- Protects three motor leads and their plug from the edges of an opening in an aluminium housing.
- Opening: 12 x 21 mm with R4.5 corners, through a wall 5 thick at its middle. Datum: the centre of the opening on the wall's outer face.
- Below the wall is a bore into which nothing may stand.
- Above it is a closed room, 24 wide along the opening's long side.
- The plug, 14 x 5.9 mm, passes through with its long side along the opening's, up to 0.75 mm off centre.
- It must stay in place by itself while the plug is pushed in, and at 85 °C.
- 8,000 a year.

It has to be soft against the leads and grip without adhesive, so it is NBR, press-moulded in one piece.

The sleeve is 0.2 mm larger than the opening on every side, 12.4 x 21.4, and holds by its own squeeze. It is 4.5 long in a 5 mm wall, so it ends short of the bore. A 0.4 chamfer at the lower end helps it in.

A rim 1.2 thick on top stops it from being pushed through. The rim reaches 0.9 past the opening's edge. That makes it 22.8 wide, which leaves 0.6 on each side in the 24 mm room.

The clear way inside is 9.4 x 18.4, as the lining takes 1.3 mm from each edge of the opening. The plug passes with 1 mm to spare, less the 0.2 or so that the squeeze pushes inward.

The part in CadQuery (millimetres):

```python
"""Lead grommet. Lines the window's edges; z = 0 is the underside of its rim."""

import cadquery as cq

EDGE = 0.4  # chamfer round the sleeve's lower end
WINDOW_L = 12
WINDOW_W = 21
WINDOW_R = 4.5
GROMMET_WALL, GROMMET_L, GROMMET_RIM, GROMMET_RIM_T, GROMMET_GRIP = 1.3, 4.5, 0.9, 1.2, 0.2

sleeve = (
    cq.Workplane("XY")
    .rect(WINDOW_L + 2 * GROMMET_GRIP, WINDOW_W + 2 * GROMMET_GRIP)
    .extrude(-GROMMET_L)
    .edges("|Z")
    .fillet(WINDOW_R + GROMMET_GRIP)
    .faces("<Z")
    .edges()
    .chamfer(EDGE)
)

rim = (
    cq.Workplane("XY")
    .rect(WINDOW_L + 2 * GROMMET_RIM, WINDOW_W + 2 * GROMMET_RIM)
    .extrude(GROMMET_RIM_T)
    .edges("|Z")
    .fillet(WINDOW_R + GROMMET_RIM)
)

opening = (
    cq.Workplane("XY", origin=(0, 0, -GROMMET_L))
    .rect(WINDOW_L - 2 * GROMMET_WALL, WINDOW_W - 2 * GROMMET_WALL)
    .extrude(GROMMET_L + GROMMET_RIM_T)
    .edges("|Z")
    .fillet(WINDOW_R - GROMMET_WALL)
)

result = sleeve.union(rim).cut(opening)
```
